Spring-opened snips have to stay shut in a pouch. This latch turns on the upper handle and catches a post on the lower one.

Datum: its pivot axis; x toward the hand when parked; z = 0 its underside.
- It turns on a 6.3 mm collar. Between handle and screw head there are 2.3 mm, of which a wave washer takes 0.8 mm.
- The post is 6.3 mm in diameter and stands 21.6 mm from the pivot when latched, 20.7 mm when the handles are squeezed to release it. Its 9.5 mm head fills z = 1.9 to 4.7.
- The spring pulls the post away from the pivot with 29 N. The latch must not slip off.
- Swing between parked and latched: 87°.
- Parked, it rests against the grip's front, which runs from (32, -1) to (30, 5).
- A gloved thumb moves it, past the post's head.
- Outdoor use; 50,000 a year.

The space left beside the washer is 1.5 mm, so the latch is a plate of that thickness, in C45. It is pierced and blanked in one die, bent, hardened against wear at the hook and zinc plated.

The 6.5 mm hole turns on the collar. The slot opens to one side and is about 7.7 mm wide, which gives the 6.3 mm post room to enter while the handles are squeezed. When they are let go, the post moves outward into the hollow of the slot's far wall, and the spring's 29 N keeps it there.

For the thumb, an 8 mm wide tab is turned up to z = 7.5, which is 2.8 mm above the post's head. It bends away from the slot on an inside radius of 2.3 mm, so the slot keeps its shape. Its top corners are rounded for the glove.

The outline stays within the parked space and touches the grip's sloping front as its stop.

The model, in FreeCAD:

```python
"""Latch."""

import math

import FreeCAD as App
import Part
from FreeCAD import Vector

LATCH, LATCH_HOLE, TAB_WIDTH, TAB_HEIGHT, TAB_RADIUS, TAB_CORNER = 1.5, 6.5, 8, 7.5, 2.3, 1  # the tab stands well above the keeper's head
TAB = App.Placement(Vector(25.2, 3.1, 0), App.Rotation(Vector(0, 0, 1), -28))
TAB_FOOT = [TAB.multVec(Vector(side * TAB_WIDTH / 2, 0, 0)) for side in (-1, 1)]
SLOT = [(15.5, -5.8, 0.8), (17.7, 2, 3.4), (25.9, 1.5, 3.3), (23.3, -6.5, 0.8)]
HOOK = [(TAB_FOOT[0].x, TAB_FOOT[0].y, 0), (10.5, 1.5, 14), (-5.5, 8.4, 5.5), (-6, -7.5, 5.5), (9.5, -3.5, 14), *SLOT,
        (31, -4.6, 2), (32.5, -0.9, 1.5), (TAB_FOOT[1].x, TAB_FOOT[1].y, 0)]


def outline(corners):
    """A closed outline of (x, y, radius) corners, the first of them sharp."""
    first = last = Vector(*corners[0][:2], 0)
    edges = []
    for before, (x, y, radius), after in zip(corners, corners[1:], corners[2:] + corners[:1]):
        corner = Vector(x, y, 0)
        if not radius:
            edges.append(Part.makeLine(last, corner))
            last = corner
            continue
        back = (Vector(*before[:2], 0) - corner).normalize()
        ahead = (Vector(*after[:2], 0) - corner).normalize()
        half = back.getAngle(ahead) / 2
        reach = radius / math.tan(half)
        start, end = corner + back * reach, corner + ahead * reach
        middle = corner + (back + ahead).normalize() * (radius / math.sin(half) - radius)
        edges += [Part.makeLine(last, start), Part.Arc(start, middle, end).toShape()]
        last = end
    edges.append(Part.makeLine(last, first))
    return Part.Wire(edges)


bend = LATCH + TAB_RADIUS
diagonal = math.sqrt(0.5)
side = -TAB_WIDTH / 2
outer = Part.Arc(
    Vector(side, 0, 0),
    Vector(side, bend * diagonal, bend * (1 - diagonal)),
    Vector(side, bend, bend),
).toShape()
inner = Part.Arc(
    Vector(side, TAB_RADIUS, bend),
    Vector(side, TAB_RADIUS * diagonal, bend - TAB_RADIUS * diagonal),
    Vector(side, 0, LATCH),
).toShape()
upright = Part.makePolygon([
    Vector(side, bend, bend),
    Vector(side, bend, TAB_HEIGHT),
    Vector(side, TAB_RADIUS, TAB_HEIGHT),
    Vector(side, TAB_RADIUS, bend),
])
foot = Part.makeLine(Vector(side, 0, LATCH), Vector(side, 0, 0))
profile = Part.Wire([outer, *upright.Edges, inner, foot])
tab = Part.Face(profile).extrude(Vector(TAB_WIDTH, 0, 0))
top_corners = [
    edge for edge in tab.Edges
    if edge.BoundBox.ZMin > TAB_HEIGHT - 0.01 and edge.BoundBox.XLength < 0.01
]
tab = tab.makeFillet(TAB_CORNER, top_corners)
tab.Placement = TAB

latch = (
    Part.Face(outline(HOOK)).extrude(Vector(0, 0, LATCH))
    .fuse(tab)
    .cut(Part.makeCylinder(LATCH_HOLE / 2, LATCH))
    .removeSplitter()
)

result = latch
Part.show(result)
```
